- Housing for the two taper roller bearings (25 × 47 × 15) that hold a fork's lifting screw against the truck's heel plate.
- Datum: the plate's face and the screw's axis, which is square to it.
- The bearings are separated by a 6 mm collar on the screw, with their cups' backs facing outward. The first cup's back is 10 from the plate.
- Room round the axis: 30.6 down to the fork floor, 31.2 up, 31 to each side. A weld with 5 mm legs fills the corner between floor and plate.
- A 12.7 thick seal cover closes the far end and sets the bearings' play through shims. Cover and screw heads must end within 75 of the plate.
- The plate is 15.9 thick and accessible from behind.
- Thrust toward the plate: 14.6 kN lifting, up to 34 kN if the fork jams. Pull away from it: 10 kN at the lower stop.
- 600 a year.

Space sets the outside: a 60.3 mm square, 45.4 mm deep, fits between floor, cap and side members. I mill it from C45 square bar.

Both cups sit in one 47 mm bore cut from the front, so they share an axis. The bore ends at a shoulder 10 mm from the plate, opened to 41 mm to clear the turning cone and cage. The cup's back has a 0.6 mm chamfer, so it touches the shoulder from 41 to 45.8 mm across: in a jam that ring bears 34,000/327 = 104 MPa, which C45 carries. The outer cup stands 0.6 mm proud, so the cover presses on the cup and the shims set the play.

A 7 mm bevel along the lower rear edge clears the weld. Four M6 threads in the back take screws through the heel plate. The lower pair sits 19 mm below the axis, not 24 like the upper pair above it, to stay out of the bevel. The 10 kN pull puts 2.8 kN on each lower screw and 2.2 kN on each upper one, and 2.5 kN on each of the four M5 cover screws.

The part in CadQuery (millimetres):

```python
"""Thrust block. The face on the heel plate is z = 0, and y looks up."""

import cadquery as cq

ROOT_WELD = 5
TAPER_OD = 47
THRUST, THRUST_FLOOR, THRUST_THREAD, COVER_THREAD = (60.325, 45.4), 10, 13, 10
THRUST_BORE = 41
WELD_RELIEF = ROOT_WELD + 2
THRUST_SCREWS, COVER_SCREWS = [(x, z) for x in (-21, 21) for z in (-19, 24)], [(x, z) for x in (-23.5, 23.5) for z in (-23.5, 23.5)]

BEARING_DEEP = THRUST[1] - THRUST_FLOOR

back = cq.Workplane("XY")
front = cq.Workplane("XY", origin=(0, 0, THRUST[1]))

block = (
    cq.Workplane("XY")
    .box(THRUST[0], THRUST[0], THRUST[1], centered=(True, True, False))
    .edges("<Y and <Z")
    .chamfer(WELD_RELIEF)
    .copyWorkplane(front)
    .pushPoints([(0, 0)])
    .cboreHole(THRUST_BORE, TAPER_OD, BEARING_DEEP)
    .faces(">Z")
    .edges("%CIRCLE")
    .chamfer(0.5)
    .copyWorkplane(back)
    .pushPoints(THRUST_SCREWS)
    .circle(6 / 2)
    .cutBlind(THRUST_THREAD)
    .copyWorkplane(front)
    .pushPoints(COVER_SCREWS)
    .circle(5 / 2)
    .cutBlind(-COVER_THREAD)
)

result = block
```
